The outer wing of our drone plugs into the centre wing with one square carbon tube inside another, and a single screw keeps it from sliding out. The inner tube needs something for that screw to bite on.

- Inner tube: 30 mm square outside, 25.2 mm bore. A 5.5 mm hole for the screw is drilled through its lower and upper walls, 30 mm from the end.
- The outer tube's lower wall is 1.9 mm thick and the inner one's 2.4 mm.
- The screw is M5 × 12, driven from below.

The screw holds only about 15 N along the wing, but a mechanic may tighten it to 3 kN, and the carbon must not crush. The wing comes off after every job, so the thread will be used hundreds of times. 80 a year.

The tightening force decides this part, not the flight load. At 3 kN an empty carbon tube would cave in, so the block fills the bore and the tube wall is clamped against solid metal.

It is a 14 mm length of 25 mm square 6061 bar, sawn and tapped. In the 25.2 mm bore that leaves a glue line of 0.1 mm on each side. The screw's hole in the tube locates it, and adhesive holds it there for good.

The tapped hole is 12 mm deep, with 3 mm more for the tap to run out, and it stays blind. With the walls and glue gaps taken off, about 7.5 mm of the screw enters the block. The thread starts half a millimetre below the block's face, so about 7 mm engages, 1.4 diameters. That is ample for 3 kN, but it doesn't stop wear. A plain aluminium thread wouldn't last hundreds of refittings, and a worn block can't be taken out of the tube. So the hole takes a phosphor bronze wire thread insert, M5 and 10 mm long: drilled 5.2 mm, tapped with the insert's own tap, and fitted before the block goes into the tube. It is bronze because the screw is stainless, and would tend to gall in a stainless insert. The 14 mm length leaves 4 mm of metal on each side of the insert's thread.

The part in build123d (millimetres):

```python
"""Joiner block."""

import math
from build123d import *

BOND = 0.1  # glue line
PLY = 4
SIDES = (1, -1)
CLEAR = {2.2: 2.4, 3: 3.4, 4: 4.5, 5: 5.5, 6: 6.6}  # clearance holes, ISO 273 medium
INSERT_TAP = 6.04  # across the tapped thread that holds an M5 wire thread insert
TAP_DRILL = {3: 2.5, 4: 3.3, 5: 4.2, 6: 5, INSERT_TAP: 5.2}
TAP_RUN_OUT = 3
FIREWALL_Y = 300
TRAY_Z = -118
SHELF_Z = 18
DOOR_X = 108
DOOR_Z = -171
DOOR_LEVER = 35
DOOR_LEVER_ANGLE = 135
DOOR_SERVO_Z = -75
DOOR_PIN = (DOOR_X + DOOR_LEVER * math.cos(math.radians(DOOR_LEVER_ANGLE)), DOOR_Z + DOOR_LEVER * math.sin(math.radians(DOOR_LEVER_ANGLE)))
WING_Z = 457
SPAR_Z, SPARS = WING_Z + 6, [(-18, 34, 1.9), (85, 20, 1.5)]  # y, side and wall of the square tubes
OUTER_SPARS = {"joiner": (370, 1060, 30, 30, 2.4), "mid": (940, 1600, 25, 25, 1.5), "tip": (1500, 2330, 15, 15, 1.5)}  # from, to, wide, high, wall
END_RIB_X = 565
END_RIB = 12
SPAR_BLOCK = 14
WING_MOUNT, MOUNT_SCREWS = 14, [(-25, 380), (-5, 382), (62, 390), (82, 392)]
SERVO_Y = -46
SERVO_ARM = 26
ARM_PLANE = 13.25
SERVO_LUGS = (-12, 31.5)
BOOM_Z = 398
CLAMP_SCREW_X = 28
CLAMP_GAP = 0.5
LUG_Z = 30
MOUNT_SADDLE_Y = 46
THRUST_Z = 392
BOBBIN = (20, 25)
ENGINE_PLATE = 4
ENGINE_Y = FIREWALL_Y + BOBBIN[1] + ENGINE_PLATE
DUCT_X = (74, 166)
BAFFLE_EAR = 5
BAFFLE_SCREWS = [(-8, s * 53) for s in SIDES]
INTAKE_Z = 458
THROTTLE_Y = 402
THROTTLE_X = 22
BRACKET, BRACKET_SCREW_X = 4, (48, 59)
CASE = (280, 100, 21)
CASE_SCREWS = [(s * (CASE[0] / 2 - 5), t * (CASE[1] / 2 - 5)) for s in SIDES for t in SIDES]
BOARD_Z = 7
BOARD_HOLE_EDGE = 4
BOARDS = {"flight": (-71, 116, 92), "power": (59, 140, 92)}  # x of the middle, wide, long


def rod(d, start, end, mode=Mode.ADD):
    way = Vector(end) - Vector(start)
    add(Solid.make_cylinder(d / 2, way.length, Plane(start, z_dir=way)), mode=mode)


def bore(d, start, end):
    rod(d, start, end, Mode.SUBTRACT)


def facing(at, way, across=None):
    """A place whose Z points this way."""
    return Plane(origin=at, x_dir=across, z_dir=way).location


POST_LONG = SHELF_Z - PLY - TRAY_Z


def tapped(size, depth, places):
    """Blind tapped holes, drilled deeper than the thread."""
    for place in places:
        bore(size, place.position, (place * Pos(0, 0, -depth)).position)
        bore(TAP_DRILL[size], place.position, (place * Pos(0, 0, -depth - TAP_RUN_OUT)).position)


DOOR_LINK, LINK_THICK = DOOR_SERVO_Z + SERVO_ARM - DOOR_PIN[1], 4
SPAR_END = END_RIB_X + END_RIB / 2
TUBES = {name: ((-SPAR_END, SPAR_END), side, side, wall) for name, (y, side, wall) in zip(("main", "rear"), SPARS)}
TUBES.update({name: (sizes[:2], *sizes[2:]) for name, sizes in OUTER_SPARS.items()})
BLOCKS = {"Main spar block": "main", "Rear spar block": "rear", "Joiner block": "joiner"}


def block_side(name):
    xs, wide, high, wall = TUBES[BLOCKS[name]]
    return high - 2 * (wall + BOND)


INTAKE = INTAKE_Z - THRUST_Z
BRACKET_X = THROTTLE_X + ARM_PLANE


def board_holes(name):
    x, wide, long = BOARDS[name]
    return [(s * (wide / 2 - BOARD_HOLE_EDGE), t * (long / 2 - BOARD_HOLE_EDGE)) for s in SIDES for t in SIDES]


BOARD_SCREWS = [(BOARDS[name][0] + x, y) for name in BOARDS for x, y in board_holes(name)]
UP = (0, 0, 1)
DOWN = (0, 0, -1)
FORWARD = (0, -1, 0)
LEFT = (1, 0, 0)
RIGHT = (-1, 0, 0)
TAPS = {  # the tapped holes of made pieces: size, depth, mouths
    "Shelf post": [(4, 10, [facing((0, 0, 0), DOWN), facing((0, 0, POST_LONG), UP)])],
    "Wing mount": [(6, 16, [facing((0, y, SPAR_Z - side / 2), UP) for y, side, wall in SPARS]),
                   (5, WING_MOUNT, [facing((WING_MOUNT / 2, y, z), LEFT) for y, z in MOUNT_SCREWS])],
    "Joiner block": [(INSERT_TAP, 12, [facing((0, 0, -block_side("Joiner block") / 2), DOWN)])],
    "End rib": [(6, 18, [facing((0, y, BOOM_Z + LUG_Z), DOWN) for y, side, wall in SPARS])],
    **{name: [(6, 18, [facing((0, y, BOOM_Z + LUG_Z), DOWN)])] for name, (y, side, wall) in zip(("Main spar collar", "Rear spar collar"), SPARS)},
    "Cooling duct": [(3, BAFFLE_EAR, [facing((DUCT_X[0], y, z), RIGHT) for y, z in BAFFLE_SCREWS])],
    "Saddle": [(4, 12, [facing((s * CLAMP_SCREW_X, 0, CLAMP_GAP / 2), DOWN) for s in SIDES])],
    "Motor mount": [(4, 10, [facing((-CLAMP_SCREW_X, s * MOUNT_SADDLE_Y, CLAMP_GAP / 2), DOWN) for s in SIDES])],
    "Door link": [(3, LINK_THICK, [facing((0, y, LINK_THICK), UP) for y in (0, DOOR_LINK)])],
    "Throttle bracket": [(3, BRACKET, [facing((BRACKET_X, THROTTLE_Y + SERVO_Y + y, INTAKE), RIGHT) for y in SERVO_LUGS]),
                         (4, BRACKET, [facing((x, ENGINE_Y, INTAKE), FORWARD) for x in BRACKET_SCREW_X])],
    "Avionics case": [(3, 8, [facing((x, y, CASE[2]), UP) for x, y in CASE_SCREWS]), (3, BOARD_Z, [facing((x, y, BOARD_Z), UP) for x, y in BOARD_SCREWS])]}
name = "Joiner block"

with BuildPart() as block:
    Box(SPAR_BLOCK, math.floor(block_side(name) + BOND), block_side(name))
    if name in TAPS:
        tapped(*TAPS[name][0])
    else:
        Hole(CLEAR[6] / 2)

result = block.part
```
